Design the fixed drum that holds a cooker's tilting head at seven angles and stops it at both ends. Measure outward from the upright's face and round the pivot axis, from the rear over the top.

A spigot, 43.95 across, stands out 1.5. Inside you turns a 30 mm hub, on a shaft that ends at 20.4, with a circlip 37 across; its central M5 set screw is fitted and tightened from outside. A lever leaves the hub at 10.5, in a 13 mm sleeve that begins at radius 19.5. A pin, 5 × 20, crosses the sleeve parallel to the axis at radius 28.5; the cook lifts it 7 to release.

Lever angles: 82° to 202°, every 20°. Three M5 screws come through the wall at radius 27, at 45°, 275° and 355°, and reach 10.5 out. Worst hold: 20 N m. Stay within 26 of the wall. Water must run out. 1,200 a year.

The lifted pin's inner edge is at radius 33, so the drum may be 64 across and the pin still clears it by 1. It is a 304 cup, turned 23.5 high, with a 44 bore on the spigot, 21 deep to clear the hub. A 6 mm hole in its face lets the set screw in.

The lever's slot is 13.8 wide for the 13 mm sleeve, and its ends are the stops. Seven notches, 5.2 wide, are milled from the open side to a depth of 21.5. The pin thus bears on both sides of the slot: 20 N m at 28.5 is 700 N, or 350 a side. The outer face stays closed over the notches.

The 10 mm wall takes the tapped holes, 12 deep, where no slot runs. Past the lower stop the slot goes on, only 9 wide: water drains there, but the sleeve can't follow.

CAD program (CadQuery, mm):

```python
"""Index drum."""

import math
import cadquery as cq

LATCHED = (-30, -10, 10, 30, 50, 70, 90)  # the head's tilt above level at its seven notches, from pouring to mouth up
INDEX_D, INDEX_H, INDEX_BORE, INDEX_DEPTH, INDEX_HOLE = 64, 23.5, 44, 21, 6
INDEX_SCREW_R, INDEX_SCREWS = 27, (-85, -5, 45)
LEVER_Z = 10.5
LEVER_LEAD = 8
PIN_AT = 28.5
NOTCH_W = 5.2
SLOT_W = 13.8
SLOT_TAIL_W, SLOT_TAIL = 9, 14  # past the pouring stop the slot runs on, narrower, and drains


def polar(r, angle):
    return r * math.cos(math.radians(angle)), r * math.sin(math.radians(angle))


INDEX_BOLTS = [polar(INDEX_SCREW_R, a) for a in INDEX_SCREWS]
NOTCHES = [180 - LEVER_LEAD - tilt for tilt in LATCHED]  # from the rear, over the top
NOTCH_AT = PIN_AT - 0.3
NOTCH_DEPTH = INDEX_H - 2
INDEX_TAP = 12

drum = (
    cq.Workplane("XY")
    .circle(INDEX_D / 2)
    .extrude(INDEX_H)
    .faces(">Z").edges().chamfer(1)
    .faces("<Z").edges().chamfer(0.5)
    .cut(cq.Workplane("XY").circle(INDEX_BORE / 2).extrude(INDEX_DEPTH))
    .cut(cq.Workplane("XY").circle(INDEX_HOLE / 2).extrude(INDEX_H))
    .faces("<Z").edges(cq.selectors.RadiusNthSelector(0)).chamfer(0.3)
)

for angle, side in ((NOTCHES[0], -1), (NOTCHES[-1], 1)):  # the lever's slot, cut from each of its ends
    plane = cq.Plane((0, 0, LEVER_Z), (*polar(1, angle + 90), 0), (*polar(1, angle), 0))
    drum = drum.cut(
        cq.Workplane(plane).center(side * INDEX_D / 4, 0).slot2D(INDEX_D / 2 + SLOT_W, SLOT_W).extrude(INDEX_D)
    )
    if side < 0:
        drum = drum.cut(
            cq.Workplane(plane).center(SLOT_TAIL / 2, 0).slot2D(SLOT_TAIL + SLOT_TAIL_W, SLOT_TAIL_W).extrude(INDEX_D)
        )

for a in NOTCHES:
    drum = drum.cut(
        cq.Workplane("XY").center(*polar(NOTCH_AT + 5, a)).slot2D(10 + NOTCH_W, NOTCH_W, a).extrude(NOTCH_DEPTH)
    )

drum = drum.cut(cq.Workplane("XY").pushPoints(INDEX_BOLTS).circle(5 / 2).extrude(INDEX_TAP))

result = drum
```
